The nose of a robot mower rolls on two free wheels, each joined from two halves at its middle plane. Design the half. One shape should serve for both sides; we need 80,000 a year.

Zero is the middle plane, on the axle.

- The axle lies 45 mm above the ground, and that height must hold.
- Each half takes one 608 ball bearing (8 x 22 x 7 mm), its outer face 25 mm from the middle plane. A spacer ring, 12 mm across and 1 mm thick, follows.
- The fork's legs stand 26.4 mm either side of the middle.
- A bolt head above the wheel leaves room up to 48 mm radius.

On a steep descent one wheel may carry the whole nose, 40 N. It swivels on the spot on soft turf and shouldn't cut it. Mud, sun and rain; nobody will ever grease it.

Soft turf asks for a broad wheel with no sharp edge. I use nearly all the width that the fork gives, 25 mm a half. The tread starts at the required 45 mm radius and curves down to 37 mm at the cheek, so the wheel can turn on the spot without digging in. Twenty shallow grooves, 0.8 mm deep, cross it.

Solid plastic would sink and warp, so the half is a hollow ASA shell with a 2.6 mm wall, open at the middle plane. It leaves a simple mould, and the joined wheel is closed.

Two pegs and two sockets alternate at 25 mm radius. Any half therefore fits any other. The faces are then welded by ultrasound, which needs no screws. Two flat faces would weld poorly, since the heat would spread over the rim's whole 2.6 mm. So rim and hub carry a pointed bead that melts away, 0.4 mm high and 0.8 mm wide at its foot, on the two opposite quarters that hold the pegs; each bead then meets a flat face.

The bearing is pressed in from the cheek up to a shoulder. A lead-in and a taper guide it, and a land 2.8 mm long and 0.09 mm tight holds it without glue.

CAD program (CadQuery, mm):

```python
"""Caster half."""

import math
import cadquery as cq

DRAFT = 1
SEAT_PRESS, SEAT_LAND = 0.09, 2.8  # how much smaller a moulded seat is than the bush or ball bearing pressed into it, and the length of its straight land


def polar(radius, count, start=0, centre=(0, 0)):
    turns = [math.radians(start + 360 * k / count) for k in range(count)]
    return [(centre[0] + radius * math.cos(a), centre[1] + radius * math.sin(a)) for a in turns]


def lean(height, angle=DRAFT):
    return abs(height) * math.tan(math.radians(angle))


def pins(places, d, z0, z1, draft=DRAFT):
    """Round posts or holes, d across at z0, narrowing toward z1 by the draft."""
    way, high, tip = cq.Vector(0, 0, 1 if z1 > z0 else -1), abs(z1 - z0), d / 2 - lean(z1 - z0, draft)
    if draft:
        pin = cq.Solid.makeCone(d / 2, tip, high, cq.Vector(0, 0, 0), way)
    else:
        pin = cq.Solid.makeCylinder(d / 2, high, cq.Vector(0, 0, 0), way)
    return cq.Workplane("XY", origin=(0, 0, z0)).pushPoints(places).eachpoint(lambda loc: pin.moved(loc), True)


CASTER_R, CASTER_WIDE, CASTER_GROOVES, CHEEK_R, CASTER_WALL = 45, 50, 20, 37, 2.6
B608 = (8, 22, 7, 12.5)
WELD_BEAD = (0.4, 0.8)  # height, and width at its foot, of the pointed bead that melts away in the weld


def caster_dome(inset=0.0, base=0.0):
    half = CASTER_WIDE / 2
    profile = (
        cq.Workplane("XZ")
        .moveTo(CASTER_R - inset, 0)
        .threePointArc((CASTER_R - 2.2 - inset, 11 - 0.4 * inset), (CHEEK_R - 0.6 * inset, half - 4.5 - 0.8 * inset))  # tread
        .threePointArc((26, half - 1.6 - inset), (14, half - inset))  # cheek
        .lineTo(0, half - inset)
        .lineTo(0, base)
    )
    if base:
        profile = profile.lineTo(CASTER_R - inset + 0.05, base)
    return profile.close().revolve(360, (0, 0, 0), (0, 1, 0))


def caster_groove():
    """One tread groove, widening upward by the draft, as deep as 0.8 under the tread."""
    x0, x1, z0, z1 = CHEEK_R + 0.5, CASTER_R + 1, -1, CASTER_WIDE / 2
    foot = cq.Wire.makePolygon([(x0, -0.8, z0), (x1, -0.8, z0), (x1, 0.8, z0), (x0, 0.8, z0)], close=True)
    top = foot.offset2D(lean(z1 - z0), "arc")[0].moved(cq.Location((0, 0, z1 - z0)))
    return cq.Workplane(obj=cq.Solid.makeLoft([foot, top], True)).cut(caster_dome(0.8, -2))


def make_caster_half():
    half, (_, seat, wide, _) = CASTER_WIDE / 2, B608
    pegs, sockets = polar(25, 2, 45), polar(25, 2, 135)
    (high, foot), rim, hub = WELD_BEAD, CASTER_R - (CASTER_WALL + 0.8) / 2, seat / 2 + 0.2  # the beads' radii: midway between the rim's inside and the grooves, and in the hub's wall

    cavity = (
        caster_dome(CASTER_WALL, -1)
        .cut(pins([(0, 0)], seat + 3.6, 0, half, -DRAFT))
        .cut(pins(pegs + sockets, 5, 0, half, -0.6))
    )
    wheel = caster_dome().cut(cavity)

    groove = caster_groove()
    for k in range(CASTER_GROOVES):
        wheel = wheel.cut(groove.rotate((0, 0, 0), (0, 0, 1), (180 + 360 * k) / CASTER_GROOVES))

    # the bearing is pressed in up to a shoulder: a lead-in, a taper that grips more and more, and a straight land
    shoulder = half - wide
    land = shoulder + SEAT_LAND
    wheel = (
        wheel.cut(pins([(0, 0)], seat - SEAT_PRESS, land, shoulder, 0))
        .cut(pins([(0, 0)], seat - SEAT_PRESS, land, half, -0.55))
        .cut(pins([(0, 0)], seat + 0.6, half, half - 0.7, 30))
        .cut(pins([(0, 0)], seat - 2.2, shoulder, 0, 0.7))
    )

    wheel = wheel.union(pins(pegs, 2.6, 0, -2.5, 3))
    for r in (rim, hub):  # only on the pegs' quarters, so that each bead meets a flat face
        bead = (
            cq.Workplane("XZ")
            .polyline([(r - foot / 2, 0), (r, -high), (r + foot / 2, 0)])
            .close()
            .revolve(90, (0, 0, 0), (0, 1, 0))
        )
        wheel = wheel.union(bead).union(bead.rotate((0, 0, 0), (0, 0, 1), 180))
    return wheel.cut(pins(sockets, 2.8, 0, 12, 0.5))


result = make_caster_half()
```
